The laminated core of an oil-filled transformer is insulated from its steel clamps and must be earthed to them at exactly one place, by this part. Taking the top of the upper clamp's flange as zero height and the core's middle plane as zero depth, the contact is made between two packets of the top yoke that meet 44 mm out, where the outer packet spans heights -66 to -26 and the clamps press the 0.23 mm sheets together; the flange, painted with primer, runs from 53 to 98 out and has an M8 bolt with a Ø16 washer at 80. Only small charging currents flow, 35 mm is free along the yoke, the oil can reach 115 °C, and 500 are needed a year.

The part has to slip between core sheets without forcing them apart, then reach a bolt on the clamp. It is soft copper, 0.3 mm thick, laser-cut and bent once. Bare copper makes the contact at both ends, but the clamp's primer would insulate it from the flange: before the strip is bolted down, the flange's top must be scraped to bare steel over Ø20 round the bolt hole.

- **Tongue:** it hangs 55 mm below the flange's top, so 29 mm of it lies behind the outer packet. At 20 wide that is 580 mm² on each face, held by the clamps' own pressure, with no hole or weld in the iron.
- **Thickness:** 0.3 mm is little more than one core sheet, so the packets close round it. The section is still 6 mm², ample for charging current.
- **Bend:** 90° with an inside radius of 1, which turns the strip outward over the clamp.
- **Bolted end:** a Ø9 hole at 80 out, with the strip ending at 94. The 16 mm washer lies fully on copper, with 2 mm to spare at each side.

CAD program (FreeCAD, mm):

```python
"""Core earth strip. The core's one earth: tucked between two packets of the top yoke and bolted to the clamp. z = 0 is the clamp's top."""

import math
import FreeCAD as App
import Part
from FreeCAD import Vector

CLEARANCE = {5: 5.5, 6: 6.6, 8: 9, 10: 11, 12: 13.5}
PACKETS = ((100, 45), (85, 69), (65, 88), (40, 102))  # strip width and stack over it: four steps, 80 cm2 of iron
STACK = PACKETS[-1][1]
BOARD_T = 2
CLAMP_Y = STACK / 2 + BOARD_T
FLANGE_HOLE_Y = CLAMP_Y + 27
EARTH_STRIP_W = 20
EARTH_STRIP_T = 0.3
EARTH_STRIP_DROP = 55
EARTH_STRIP_Y, EARTH_STRIP_END, EARTH_STRIP_R = PACKETS[-2][1] / 2, FLANGE_HOLE_Y + 14, 1


def point(y, z):
    """A point of the section, on the strip's -x side."""
    return Vector(-EARTH_STRIP_W / 2, y, z)


# centre of the bend
bend_y = EARTH_STRIP_Y + EARTH_STRIP_T + EARTH_STRIP_R
bend_z = -EARTH_STRIP_R


def bend(radius):
    """The quarter arc of the bend, from the upright leg to the flat one."""
    d = radius * math.sqrt(0.5)
    return Part.Arc(point(bend_y - radius, bend_z), point(bend_y - d, bend_z + d), point(bend_y, bend_z + radius)).toShape()


outer = bend(EARTH_STRIP_R + EARTH_STRIP_T)
inner = bend(EARTH_STRIP_R)
upright = Part.makePolygon([
    point(bend_y - EARTH_STRIP_R, bend_z),
    point(EARTH_STRIP_Y + EARTH_STRIP_T, -EARTH_STRIP_DROP),
    point(EARTH_STRIP_Y, -EARTH_STRIP_DROP),
    point(EARTH_STRIP_Y, bend_z),
])
flat = Part.makePolygon([
    point(bend_y, EARTH_STRIP_T),
    point(EARTH_STRIP_END, EARTH_STRIP_T),
    point(EARTH_STRIP_END, 0),
    point(bend_y, 0),
])
section = Part.Face(Part.Wire(upright.Edges + [outer] + flat.Edges + [inner]))

strip = section.extrude(Vector(EARTH_STRIP_W, 0, 0))
hole = Part.makeCylinder(CLEARANCE[8] / 2, EARTH_STRIP_T + 2, Vector(0, FLANGE_HOLE_Y, -1))

result = strip.cut(hole)
Part.show(result)
```
